At each end of a rover's cross housing, one piece holds the outer bearing of a side beam's shaft and closes the housing.

Datum: the shaft axis; z up, y outboard from the rover's centre plane. The bearing is a 6006-2RS, sealed on both sides (55 mm outside, 13 wide) at y 282 to 295. It needs 1 mm of float each way. An 80 mm retaining disc lies inboard of y 281, with four M4 screws on a 68 mm circle, at 45°. A 36 mm sleeve turns with the shaft outboard of the bearing.

The floor lies on top at z 51, with M6 screws at x ±52 and 4 mm dowels at x ±30, all at y 274. A sheet cover, reaching y 287.7, lies on faces at x ±66 and z -45, with M4 screws at y 277, z ±23. The beam's hub starts at y 320. Load: 2,220 N upward. Sandy. Four a year.

One milled piece does both jobs. I take 6061 plate: the load is modest, since 2,220 N on a 55 × 13 mm seat is only 3 MPa.

Inboard is a block from y 268 to 288 that fits inside the cover and has room for the floor's screws and dowels and the cover's threads. Outboard is a 10 mm flange to y 298 that overlaps the cover's end. Its top spreads to 204 mm, for a wider seat under the floor.

The bearing seat is 15 mm deep, from y 281 to 296, which gives the 1 mm of float at both ends. Beyond it a 2 mm lip with a 40 mm bore keeps the ring in and clears the sleeve by 2 mm all round. An 82 mm recess takes the retaining disc; it leaves 10 mm of metal above and 4 mm below. Seat and recess are bored from the same side, in one set-up.

The model, in CadQuery:

```python
"""Pivot plate. Here the shaft axis is z, measured outboard from the rover's centre plane, and y is up: the brief's y and z change places."""

import cadquery as cq

PIVOT_Z = 372
PITCH = {3: 0.5, 4: 0.7, 5: 0.8, 6: 1, 8: 1.25}
CORE = {3: 2.5, 4: 3.3, 5: 4.2, 6: 5, 8: 6.8}
LEAD_IN = 0.5


def drill_depth(m, thread):
    """Depth of the core hole under a blind thread."""
    return thread + 3 * PITCH[m]


BODY_Z = 425
SHEET = 2
PLATE = 4
FLOOR_TOP = BODY_Z + SHEET
FLOOR_Z = FLOOR_TOP - PLATE
CASE_X = 66
CASE_TOP = FLOOR_Z - PIVOT_Z
CASE_LOW = -45
B6006 = (30, 55, 13)
PIVOT_Y, PIVOT_T, PIVOT_BOSS_Y, PIVOT_RECESS_D, PIVOT_LIP_D, PIVOT_LIP = 298, 10, 268, 82, 40, 3
OUTER_BEARING_Y, FLOAT = PIVOT_Y - PIVOT_LIP - B6006[2], 1  # the shaft's inner bearing locates it; the 6006 floats in its seat
PIVOT_SEAT = (OUTER_BEARING_Y - FLOAT, OUTER_BEARING_Y + B6006[2] + FLOAT)
PIVOT_HALF = [(102, CASE_TOP), (102, 16), (CASE_X + SHEET, -22), (CASE_X + SHEET, CASE_LOW - SHEET)]
PIVOT_OUTLINE = PIVOT_HALF + [(-x, y) for x, y in PIVOT_HALF[::-1]]
PIVOT_TOP_HOLES, PIVOT_SIDE_Y = [(-52, 274), (52, 274)], 277
COVER_ROWS = (-23, 23)
SMALL_DOWEL = (4, 10)
FLOOR_DOWEL_IN = SMALL_DOWEL[1] - PLATE
PIVOT_DOWELS = [(x, PIVOT_TOP_HOLES[0][1]) for x in (-30, 30)]
THREAD_DEPTH = {3: 8, 4: 10, 5: 10, 6: 14, 8: 20}  # blind threads


def tapped(on, points, m):
    """Blind threads, with the core hole under them, as a cutter. The workplane looks into the part."""
    thread = THREAD_DEPTH[m]
    threads = on.pushPoints(points).circle(m / 2).extrude(thread, combine=False)
    cores = on.pushPoints(points).circle(CORE[m] / 2).extrude(drill_depth(m, thread), combine=False)
    return threads.union(cores)


plate = (
    cq.Workplane("XY", origin=(0, 0, PIVOT_Y - PIVOT_T))
    .polyline(PIVOT_OUTLINE).close().extrude(PIVOT_T)
    .edges("|Z").filter(lambda e: -30 < e.Center().y < 30).fillet(12)
    .edges("|Z and <Y").fillet(4)
)

bulkhead = (
    cq.Workplane("XY", origin=(0, (CASE_TOP + CASE_LOW) / 2, PIVOT_BOSS_Y))
    .rect(2 * CASE_X, CASE_TOP - CASE_LOW).extrude(PIVOT_Y - PIVOT_T - PIVOT_BOSS_Y)
    .edges("|Z and <Y").fillet(3)
)

bore = (
    cq.Workplane("XZ")
    .polyline([
        (0, PIVOT_BOSS_Y),
        (PIVOT_RECESS_D / 2, PIVOT_BOSS_Y),
        (PIVOT_RECESS_D / 2, PIVOT_SEAT[0]),
        (B6006[1] / 2 + LEAD_IN, PIVOT_SEAT[0]),
        (B6006[1] / 2, PIVOT_SEAT[0] + LEAD_IN),
        (B6006[1] / 2, PIVOT_SEAT[1]),
        (PIVOT_LIP_D / 2, PIVOT_SEAT[1]),
        (PIVOT_LIP_D / 2, PIVOT_Y),
        (0, PIVOT_Y),
    ])
    .close()
    .revolve(360, (0, 0), (0, 1))
)

retainer_holes = (
    cq.Workplane("XY", origin=(0, 0, PIVOT_SEAT[0]))
    .polarArray(68 / 2, 45, 360, 4).circle(4 / 2).extrude(PIVOT_Y - PIVOT_SEAT[0])
)

top_holes = tapped(cq.Workplane("XZ", origin=(0, CASE_TOP, 0)), PIVOT_TOP_HOLES, 6)
dowel_holes = (
    cq.Workplane("XZ", origin=(0, CASE_TOP, 0))
    .pushPoints(PIVOT_DOWELS).circle(SMALL_DOWEL[0] / 2).extrude(FLOOR_DOWEL_IN)
)
side_holes = tapped(cq.Workplane("YZ", origin=(-CASE_X, 0, 0)), [(y, PIVOT_SIDE_Y) for y in COVER_ROWS], 4)

result = (
    plate.union(bulkhead)
    .cut(bore)
    .cut(retainer_holes)
    .cut(top_holes)
    .cut(dowel_holes)
    .cut(side_holes)
    .cut(side_holes.mirror("YZ"))
)
```
